This cover closes the second arm of a small assembly robot over its motors, belts and cables. 1,500 a year, indoors; it sees hand pushes and quick swings.

Datum: elbow axis, and the arm's rim as height 0; the tool is toward −x.
- Rim outline: nose R55 about (−250, 0), flanks R1000, rear corners R52 about (55, ±26), tail at x = 110. A tongue 3 mm high stands 3.75 mm inside it.
- Threaded lugs, 18 wide and 24 high, stand on the tongue at (−205, ±56.5) and (44.5, ±70), square to the wall.
- A 20 mm shaft slides at (−250, 0). Its 39 mm collar sinks to height 48.5, where a turning nut of 38 mm ends just below. Fingers must not reach the belts.
- A connector panel, 122 × 104 mm, slopes 20° up toward the elbow, centred at x = −110, height 143; M4 screws at ±55 along and ±46 across.
- A 22 mm lamp on top at (10, 0).
- Cables rise to height 161.

A large closed shape with a slope, a level roof and a shaft opening suits injection moulding in ABS, and 1,500 a year carries the tool. The wall is 3 mm.

Everything draws vertically. The sides lean in 3.3° above a plain band at the rim, and the lamp hole, panel window and screw holes are all cut straight down. On the 20° slope a round vertical hole would foul a screw that stands square to the panel, so those four are slots 7.5 mm long.

Round the shaft a tube hangs from a low turret, 42 mm wide at its foot with a 2.2 mm wall. The 39 mm collar sinks into it with 1.5 mm all round. The tube reaches down to height 41, past the top of the nut, and so shuts off the belts.

Pairs of thin ribs place the lugs for bonding. Lugs moulded in one with the wall would leave sink marks outside. The rim passes 0.75 mm outside the arm's tongue, which centres it to within that gap.

CAD program (FreeCAD, mm):

```python
"""Top cover. Heights here are above the robot's mounting face: the arm's rim, height 0 in the brief, lies at z = 445."""

import FreeCAD as App
import Part
from FreeCAD import Vector
import math


def pairs(*places):
    """Each place and its mirror image in y."""
    return [(x, side * y) for x, y in places for side in (-1, 1)]


def tan(degrees):
    return math.tan(math.radians(degrees))


ARM_2 = 250
CLEAR = {3: 3.4, 4: 4.5, 5: 5.5, 6: 6.6, 8: 9, 10: 11}
NOSE_R, SIDE_R, CORNER_AT, CORNER_R, TAIL = 55, 1000, (55, 26), 52, 110
Z_SEAM = 445
Z_BELLY = 392
Z_TONGUE = 448
FLUTE_X = (-205, 44.5)
FLUTE_INSET = 9
COVER_WALL, SEAM_GAP, Z_BAND, BAND_STEP, COVER_LEAN = 3, 0.3, 458.5, 2, 3.3
COVER_ROWS = [(Z_BAND - 6, 0), (490, 0), (525, 0), (560, 0.2), (592, 2.2), (624, 9)]  # height, and how far the tail is drawn in
Z_ROOF, ROOF_BLEND, ROOF_EDGE, SLOPE, SLOPE_FROM = 619, 110, 4.5, 20, (-188, 559.7)
SWOOP, BROW = ((-310, 496.5), (-247, 512.5)), 45
ROOF_FALL_X, ROOF_FALL = 32, 2  # behind the lamp the roof falls by this angle
TURRET_R, Z_TURRET, TURRET_LEAN = 34.5, 535, 5
WELL_D, WELL_WALL, Z_WELL = 42, 2.2, 486  # the upper collar sinks into this well, which shuts the belts off
LAMP_X = 10
LAMP_HOLE = 22.5
PANEL_X = -110
PANEL_WINDOW = (102, 82)
PANEL_SCREWS = pairs((-55, 46), (55, 46))
LUG_W = 18
LUG_H = 24
LUG_GLUE = 0.06
LUG_RIB = 1.5


def line(a, b):
    return Part.LineSegment(a, b).toShape()


def arc(centre, a, b):
    """The short arc round a centre from a to b."""
    middle = centre + (a + b - centre * 2).normalize() * (a - centre).Length
    return Part.Arc(a, middle, b).toShape()


def slot(a, b, radius):
    """The level outline that keeps this radius round the line from a to b."""
    end = (b - a).normalize() * radius
    side = Vector(end.y, -end.x, 0)
    return Part.Wire([
        line(a + side, b + side),
        Part.Arc(b + side, b + end, b - side).toShape(),
        line(b - side, a - side),
        Part.Arc(a - side, a - end, a + side).toShape(),
    ])


def drafted(radius, low, top, draft, reach=0):
    """A post with this radius at its top, drawn out into a web that reaches so far along +y. Negative draft narrows it downward."""
    foot = radius + (top - low) * tan(draft)
    if not reach:
        return Part.makeCone(foot, radius, top - low, Vector(0, 0, low))
    rows = [slot(Vector(0, 0, z), Vector(0, reach, z), r) for z, r in ((low, foot), (top, radius))]
    return Part.makeLoft(rows, True, True)


def crossing(first, a, second, b):
    """The point at distance a from first and b from second, to the right of the line between them."""
    span = second - first
    along, way = (a * a - b * b + span.Length**2) / (2 * span.Length), Vector(span).normalize()
    return first + way * along + Vector(way.y, -way.x, 0) * math.sqrt(a * a - along * along)


def side_centre(corner):
    """The centre of the long arc that joins nose and rear corner on the +y side."""
    return crossing(Vector(-ARM_2, 0, 0), SIDE_R - NOSE_R, corner, SIDE_R - CORNER_R)


def half_width(x, inset=0):
    centre = side_centre(Vector(*CORNER_AT, 0))
    return centre.y + math.sqrt((SIDE_R - inset) ** 2 - (x - centre.x) ** 2)


def flip(p):
    return Vector(p.x, -p.y, p.z)


def arm_plan(z, inset, drawn_in=0):
    """The outline of the second arm and its cover at a height."""
    nose, corner = Vector(-ARM_2, 0, 0), Vector(CORNER_AT[0] - drawn_in, CORNER_AT[1], 0)
    side, bulge = side_centre(corner), TAIL - CORNER_AT[0] - CORNER_R
    tail = Vector(corner.x + bulge - (bulge**2 + corner.y**2) / (2 * bulge), 0, 0)
    a = nose + (nose - side).normalize() * (NOSE_R - inset)
    b, c = (corner + (corner - centre).normalize() * (CORNER_R - inset) for centre in (side, tail))
    plan = Part.Wire([
        Part.Arc(flip(a), nose - Vector(NOSE_R - inset, 0, 0), a).toShape(),
        arc(side, a, b),
        arc(corner, b, c),
        Part.Arc(c, Vector(TAIL - drawn_in - inset, 0, 0), flip(c)).toShape(),
        arc(flip(corner), flip(c), flip(b)),
        arc(flip(side), flip(b), flip(a)),
    ])
    return plan.translated(Vector(0, 0, z))


FLUTES = pairs(*[(x, half_width(x, FLUTE_INSET)) for x in FLUTE_X])
SHAFT_AT = Vector(-ARM_2, 0, 0)


def square_to(rise):
    """The upward direction square to a line that rises by this angle along +x."""
    return Vector(-math.sin(math.radians(rise)), 0, math.cos(math.radians(rise)))


def roof(wall):
    """The cover's side view: a swoop up from the nose, the panel's slope, and the level roof."""
    first, middle, slope_from = (Vector(x, 0, z) for x, z in (*SWOOP, SLOPE_FROM))
    swoop = Part.Arc(first, middle, slope_from).toShape().Curve
    hub, swoop_r = swoop.Center, swoop.Radius
    sloping, level, falling = square_to(SLOPE), square_to(0), square_to(-ROOF_FALL)
    crest_x = SLOPE_FROM[0] + (Z_ROOF - SLOPE_FROM[1]) / tan(SLOPE)

    # centres of the three blends; the brow touches both the swoop and the slope
    uphill = Vector(sloping.z, 0, -sloping.x)
    start = slope_from - sloping * BROW - hub
    along = start.dot(uphill)
    brow = hub + start + uphill * (math.sqrt(along**2 - start.Length**2 + (swoop_r + BROW) ** 2) - along)
    crest = Vector(crest_x + ROOF_BLEND * tan(SLOPE / 2), 0, Z_ROOF - ROOF_BLEND)
    fall = Vector(ROOF_FALL_X - 2 * ROOF_BLEND * tan(ROOF_FALL / 2), 0, Z_ROOF - 2 * ROOF_BLEND)

    grow = 1 + wall / swoop_r
    p1 = hub + (first - hub) * grow
    p2 = hub + (brow - hub).normalize() * (swoop_r + wall)
    p3 = brow + sloping * (BROW - wall)
    p4 = crest + sloping * (ROOF_BLEND - wall)
    p5 = crest + level * (ROOF_BLEND - wall)
    p6 = fall + level * (2 * ROOF_BLEND - wall)
    p7 = fall + falling * (2 * ROOF_BLEND - wall)
    p8 = Vector(TAIL + 10, 0, p7.z - (TAIL + 10 - p7.x) * tan(ROOF_FALL))
    p9 = Vector(TAIL + 10, 0, Z_BELLY)
    p10 = Vector(p1.x, 0, Z_BELLY)
    return Part.Face(Part.Wire([
        Part.Arc(p1, hub + (middle - hub) * grow, p2).toShape(),
        arc(brow, p2, p3),
        line(p3, p4),
        arc(crest, p4, p5),
        line(p5, p6),
        arc(fall, p6, p7),
        line(p7, p8),
        line(p8, p9),
        line(p9, p10),
        line(p10, p1),
    ]))


def cover_body(wall):
    """The top cover, solid, less this much all round."""
    turret = drafted(TURRET_R - wall, Z_BAND + 10, Z_TURRET - wall, TURRET_LEAN)
    top = [e for e in turret.Edges if e.CenterOfMass.z > Z_TURRET - wall - 0.01]
    turret = turret.makeFillet(max(2 - wall / 2, 1), top).translated(SHAFT_AT)

    rows = [arm_plan(z, wall + BAND_STEP + (z - Z_BAND) * tan(COVER_LEAN), drawn_in) for z, drawn_in in COVER_ROWS]
    body = Part.makeLoft(rows, True, False, False, 8)
    body = body.common(roof(wall).translated(Vector(0, -TAIL, 0)).extrude(Vector(0, 2 * TAIL, 0)))
    sides = [f for f in body.Faces if isinstance(f.Surface, Part.BSplineSurface)]
    rim = [
        e for e in body.Edges
        if min(v.Z for v in e.Vertexes) > Z_BAND and any(e.isSame(s) for f in sides for s in f.Edges)
    ]
    body = body.makeFillet(ROOF_EDGE - wall, rim)
    band = Part.makeLoft([arm_plan(Z_SEAM + SEAM_GAP, wall), arm_plan(Z_BAND - wall, wall + 0.4)], True, True)
    return body.fuse(turret).fuse(band).removeSplitter()


def on_slope(places):
    """Places on the panel, seen from above."""
    return [(PANEL_X + u * math.cos(math.radians(SLOPE)), y) for u, y in places]


def facing_wall(x, y):
    """A placement on the second arm's rim whose +y is square to the side wall."""
    centre = side_centre(Vector(*CORNER_AT, 0))
    turn = math.degrees(math.atan2(centre.x - x, abs(y) - centre.y))
    return App.Placement(Vector(x, y, Z_TONGUE), App.Rotation(Vector(0, 0, 1), turn if y > 0 else 180 - turn))


LUGS = [facing_wall(*place) for place in FLUTES]
LUG_BACK = FLUTE_INSET - COVER_WALL - BAND_STEP + (Z_BAND - Z_TONGUE) * tan(COVER_LEAN) - LUG_GLUE


def well(grow):
    """The hollow of the well round the shaft, grown by this much."""
    return drafted(WELL_D / 2 + grow + (Z_TURRET - Z_WELL) * tan(1), Z_WELL, Z_TURRET, -1).translated(SHAFT_AT)


room = cover_body(COVER_WALL).cut(well(WELL_WALL))
rib = drafted(LUG_RIB / 2 + 0.4, Z_BAND - COVER_WALL + 1 - Z_TONGUE, 2.4 * LUG_H, -0.5, 3)
for lug in LUGS:  # ribs that place the lugs
    for side in (-1, 1):
        shift = App.Placement(Vector(side * (LUG_W + LUG_RIB + 1) / 2, LUG_BACK - 1, 0), App.Rotation())
        room = room.cut(rib.transformed((lug * shift).toMatrix()))

cover = cover_body(0).cut(room).cut(well(0))

depth = Z_ROOF - Z_TURRET + 1
cover = cover.cut(Part.makeCylinder(LAMP_HOLE / 2, depth, Vector(LAMP_X, 0, Z_TURRET)))
window = Part.makeBox(*PANEL_WINDOW, depth, Vector(PANEL_X - PANEL_WINDOW[0] / 2, -PANEL_WINDOW[1] / 2, Z_TURRET))
window = window.makeFillet(5, [e for e in window.Edges if e.BoundBox.ZLength > 1])
cover = cover.cut(window)
half = (7.5 - CLEAR[4]) / 2
for x, y in on_slope(PANEL_SCREWS):
    outline = slot(Vector(x - half, y, Z_TURRET), Vector(x + half, y, Z_TURRET), CLEAR[4] / 2)
    cover = cover.cut(Part.Face(outline).extrude(Vector(0, 0, depth)))

result = cover
Part.show(result)
```
